In a stair climber's base, a 40 mm square steel beam spans 210 mm between two 2 mm side plates, and an actuator presses on its middle with up to 20 kN. We need a part that braces the beam's rear face against the plate's inner face at each end, and that helps to close off the gears behind it. About 7.8 kN at each end acts in the plane of that rear face, square to the beam's lower face. A 90 mm round motor is slid in from behind, under the middle of the beam, with its axis 48.5 mm below the beam's lower face. The yearly need is 600.

The side plate is only 2 mm thick, so the beam's end load should enter it along a longer line than the beam's own 40 mm. A flat triangular plate does that, laser-cut from 2 mm S235 and welded.

It laps the beam's rear face by 10 mm, which gives room for a weld, and runs 64 mm down the side plate. If it took the whole 7.8 kN, the shear along that edge would be 7,800 / (64 x 2) = 61 MPa.

It reaches 54 mm inward, to 51 mm from the middle, so it stays clear of the motor's 45 mm radius. The long edge slants back to the side plate, which leaves the round motor still more room lower down. Both ends of the slant finish in short square edges, 10 and 4 mm long, because a sharp tip would burn away in welding.

CAD program (FreeCAD, mm):

```python
"""Gusset."""

import FreeCAD as App
import Part
from FreeCAD import Vector

GUARD_LAP = 10
GUSSET_T = 2
GUSSET = 54

corners = [
    (0, 0),
    (-GUSSET, 0),
    (-GUSSET, -GUARD_LAP),
    (-4, -GUARD_LAP - GUSSET),
    (0, -GUARD_LAP - GUSSET),
]
points = [Vector(x, y, -GUSSET_T / 2) for x, y in corners]
outline = Part.Face(Part.makePolygon(points + points[:1]))
gusset = outline.extrude(Vector(0, 0, GUSSET_T))

result = gusset
Part.show(result)
```
